In a small gearbox with a glass-filled nylon housing, fixed steel pins carry the gears. This part sits between a pin's end and the plastic, so that the plastic does not creep.

- Pin: 1.6 mm h5, hardened and ground. It slips in by hand at assembly, with at most 0.02 mm of play.
- Load: up to 270 N sideways at stall. The pin does not need to turn.
- Housing: a boss 5.9 mm across, bored to suit this part. It must keep at least 1 mm of plastic all round and has 2.5 mm of depth.
- The part must stay in the housing when that is turned over.
- Greased, -10 to 50 °C.
- 300,000 a year.

The bare pin would press on the nylon with 270 / (1.6 × 2.3) = 73 MPa. A bush 3.5 mm across, whose chamfer leaves 2.0 mm of its length to bear on the plastic, brings that down to 270 / (3.5 × 2.0) = 39 MPa and leaves 1.2 mm of plastic in the boss. At 2.3 mm it nearly uses the depth.

Free-cutting brass turns quickly from bar, which counts at 300,000 a year, and does not mark the ground pin. The outside is 0.04 mm over its 3.5 mm hole, so it stays put by its own grip, and a 0.3 mm chamfer at one end starts it straight. The bore is broached to 1.61 ± 0.005 mm: the pin slips in, yet has at most 1.615 - 1.596 = 0.019 mm of play.

CAD program (CadQuery, mm):

```python
"""Pin bush."""

import cadquery as cq

LEAD_IN = 0.3  # chamfer round the end that enters the housing first
BUSH_D = 3.5
BUSH_H = 2.3
BUSH_BORE = 1.61
BUSH_PRESS = 0.04

result = (
    cq.Workplane("XY")
    .circle((BUSH_D + BUSH_PRESS) / 2)
    .extrude(BUSH_H)
    .faces(">Z")
    .edges()
    .chamfer(LEAD_IN)
    .faces(">Z")
    .workplane(origin=(0, 0, BUSH_H))
    .hole(BUSH_BORE)
)
```
